Please design the upper half of a hose clamp at the back of a welding carriage. It grips the torch's hose, 14 to 22 mm thick, and operators open it in gloves.

The lower jaw is fixed. Its top face is z = 0, and the bracket that carries it has its face at x = 0 and reaches at most 8.3 mm above z = 0. The lower jaw reaches x = 60, is 20 mm wide, and has a round seat for the hose at x = 33, 6 mm deep and of 11 mm radius.

An M6 stud passes up at x = 15. A spring 12 mm across, under a knob on that stud, presses your part down. Inside the spring a loose sleeve, 9 mm across and 10 mm long, stands between your part and the knob. A 6 mm pin at x = 52 stands 13 mm above z = 0 and stops your part turning. With the knob backed off, the jaw is lifted off the pin by up to 14 mm and swung aside on the stud.

Spatter and dust are normal. Make 300 a year.

The jaw must close on a 14 mm hose, open for a 22 mm one and still be held by its pin. It is milled from 6061-T6 and anodised: light, free of rust and simple to cut at 300 a year.

The seat has the lower jaw's 11 mm radius and 6 mm depth. Shut, the two seats leave 12 mm, so even a 14 mm hose is gripped before the jaws meet. On a 22 mm hose the jaw stands 10 mm up, and 3 mm of the pin is still engaged.

A thickness of 12 mm leaves 6 mm of metal above the seat, and the 17 mm lift clears the 13 mm pin. Both holes are 6.2 mm, loose enough to slide when the hose tips the jaw a little, with a lead-in underneath to find the pin.

The body runs from x = 3 to 60, so it does not rub on the bracket. It is 20 mm wide, flush with the lower jaw. As it swings, its inner corners reach 15.6 mm from the stud, 0.6 mm past the bracket's face, but lifted off the pin they pass above the bracket.

With a plain top, the jaw would not swing clear of a 22 mm hose: the hose's top is at z = 16 and the underside of a jaw lifted 14 mm at z = 14, 2 mm too low. So its top has a pocket 13 mm across and 3 mm deep, round the stud's hole. Spring and sleeve sit 3 mm deeper in it, so the jaw lifts 17 mm under the same knob and passes 1 mm above the hose. Under the pocket, 9 mm of metal is left.

The part in CadQuery (millimetres):

```python
"""Moving jaw."""

import cadquery as cq

LEAD_IN = 0.4
JAW_L, JAW_W, JAW_TS, JAW_SEAT, HOSE_MAX = 60, 20, (14, 12), 6, 22  # for hoses of 14 to 22
JAW_STUD_X, JAW_HOSE_X, JAW_GUIDE_X = 15, 33, 52
SPRING_POCKET = (13, 3)  # across and deep: lets the jaw lift over a hose of 22

hose = (
    cq.Workplane("XZ")
    .center(JAW_HOSE_X, JAW_SEAT - HOSE_MAX / 2)
    .circle(HOSE_MAX / 2)
    .extrude(JAW_W, both=True)
)

jaw = (
    cq.Workplane("XY", origin=(3, 0, 0))
    .box(JAW_L - 3, JAW_W, JAW_TS[1], centered=(False, True, False))
    .cut(hose)
    .faces(">Z")
    .workplane(origin=(JAW_STUD_X, 0, 0))
    .cboreHole(6.2, *SPRING_POCKET)  # seats spring and sleeve
    .faces(">Z")
    .workplane(origin=(JAW_GUIDE_X, 0, 0))
    .hole(6.2)
    .faces("<Z")
    .edges("%CIRCLE")
    .chamfer(LEAD_IN)
)

result = jaw
```
